Grass has to enter a mower deck at the front, but stones should not leave there. This piece closes the front of the deck as far as that allows.

From the deck's top face and its middle plane:
- the deck is a 3 mm steel channel, 560 wide inside, with 45 degree shoulders 15 high outside, bent to an inner radius of 3; its skirts end 50 down;
- the blade's edge runs 40 down, and its tips pass 170 behind this piece;
- a rubber curtain, 520 wide, hangs on the front face from M6 bolts at 78 and 234 each side, 15 down; it covers the opening.

It also stiffens the channel's open end. People handle the deck here, so no sharp edges; our deburring tumbler takes nothing longer than 300. Outdoors, wet grass, powder coated with the deck. 600 a year.

The outline copies the inside of the channel, shoulders and bend radii included, so the plate fits in and is welded along the top and sides. A bent channel is seldom true to a few tenths, though, and a plate of the full 560 would have no play in it: this one is cut 0.5 short of the channel at its top, shoulders and sides, which makes it 559 wide, so that it drops in. The weld bridges that gap. It is 3 mm S235, the same as the deck, and flat, so laser cutting gives its whole shape but for the chamfers.

The mouth is 516 wide. The curtain overlaps it by 2 at each end, and a steel cheek 21.5 wide shuts the corner on each side, where a curtain could be pushed aside.

The wall's lower edge is 26 down, 14 above the blade's edge, so grass bends under it before it is cut. The 22.5 mm lip that remains has room for the four 6.6 curtain holes and ties the skirts together.

At more than half a metre long it gets its exposed edges broken on the mill. The laser leaves them sharp, and the plate is too long for the tumbler: the mouth's edges and the cheeks' lower ends have a 0.3 chamfer on both faces, milled before it is welded in.

The model, in CadQuery:

```python
"""Deck front wall."""

from math import radians, tan
import cadquery as cq

CLEAR = {4: 4.5, 6: 6.6, 8: 9, 10: 11}  # ISO 273 clearance holes
CUT_HEIGHT, DECK_T, DECK_TOP, DECK_SHOULDER = 110, 3, 150, 15  # cut height and deck top are heights above the ground
DECK_SKIRT = DECK_TOP - CUT_HEIGHT + 10  # skirts and rear wall reach 10 below the blade; ISO 5395 asks for 3
BLADE_D = 550
BLADE_GAP = 5
DECK_HALF = BLADE_D / 2 + BLADE_GAP + DECK_T
LIP_H, MOUTH_W = 26, 516  # the grass comes in under the front wall
CURTAIN_BOLTS, CURTAIN_BOLT_DROP = (-234, -78, 78, 234), 15
WELD_PLAY = 0.5  # on each welded side, so that the plate drops into the bent channel
EDGE_BREAK = 0.3  # milled on the edges that a hand meets


def deck_section(inset=0):
    """Corners (x, z) from the left skirt's edge to the right one's, so far inside the deck's outer face."""
    slant = inset * tan(radians(45 / 2))
    half = [(DECK_HALF - DECK_SHOULDER - slant, -inset), (DECK_HALF - inset, -DECK_SHOULDER - slant), (DECK_HALF - inset, -DECK_SKIRT)]
    return [*[(-x, z) for x, z in reversed(half)], *half]


# Its cheeks shut the corners beside the curtain
mouth = [(MOUTH_W / 2, -DECK_SKIRT), (MOUTH_W / 2, -LIP_H)]
wall = (
    cq.Workplane("XY")
    .polyline([*deck_section(DECK_T + WELD_PLAY), *mouth, *[(-x, z) for x, z in reversed(mouth)]])
    .close()
    .extrude(DECK_T)
)
wall = wall.edges("|Z").filter(lambda e: e.Center().y > 1 - LIP_H).fillet(DECK_T)
wall = wall.edges("|Z").filter(lambda e: abs(e.Center().x) < MOUTH_W / 2 + 1).fillet(3)
wall = (
    wall.faces(">Z")
    .workplane(origin=(0, 0, 0))
    .pushPoints([(x, -CURTAIN_BOLT_DROP) for x in CURTAIN_BOLTS])
    .hole(CLEAR[6])
)
# The mouth's edges and the cheeks' lower ends, on both faces; the other sides are welded
wall = (
    wall.faces("|Z")
    .edges()
    .filter(lambda e: e.Center().y < 1 - LIP_H and abs(e.Center().x) < DECK_HALF - 2 * DECK_T)
    .chamfer(EDGE_BREAK)
)

result = wall
```
